Each side of a site trolley that people carry up stairs is a welded frame, and this is its upright nearest the wall. It stands on a base rail, whose top is the datum. A 20 mm square top rail runs back from its head, with its upper face at 805 mm. A second 20 mm square rail meets its rear face, with its underside at 607 mm. Near the head, a stub on the inner side brings in the mast's push of up to 380 N toward the operator, which an equal rear post shares. Splashed slurry and knocks are normal. The yearly need is 600.

The top rail sets the outside at 20 mm square, so that the corner can be mitred and closes without a cap. I saw the post from 20 × 20 × 1.2 mm S235 tube: square at the foot, 45° at the head, 805 mm on the long side and 785 mm on the short one.

The two posts share the push at 190 N each. Held at the base and at the lower rail, a post bends in a double curve over 607 mm, so its ends see 190 × 607 / 2 = 58 N m. Over a section modulus of about 512 mm³, with the tube's corners rounded, that is 113 MPa, about half the yield of S235. A 1.2 mm wall is therefore enough, and keeps a machine light that people carry.

The post has no holes, since all its neighbours are welded on. Powder coat follows the welding.

The part in build123d (millimetres):

```python
"""Front post."""

import math
from build123d import *

TOP = 955
DECK = 150  # top of the base
POST_WALL = 1.2
POST = 20
POST_L = TOP - DECK - POST / 2


def tube_section(w, h, wall):
    with BuildSketch(mode=Mode.PRIVATE) as section:
        RectangleRounded(w, h, wall + 0.5)
        RectangleRounded(w - 2 * wall, h - 2 * wall, 0.5, mode=Mode.SUBTRACT)
    return section.sketch


def mitre(z, slope, keep):
    """Saws through the axis at z; slope is the cut's rise along x and along y, in degrees."""
    split(bisect_by=Plane((0, 0, z), z_dir=(*(-math.tan(math.radians(a)) for a in slope), 1)), keep=keep)


with BuildPart() as post:
    extrude(tube_section(POST, POST, POST_WALL), TOP)
    mitre(POST_L, (-45, 0), Keep.BOTTOM)

result = post.part
```
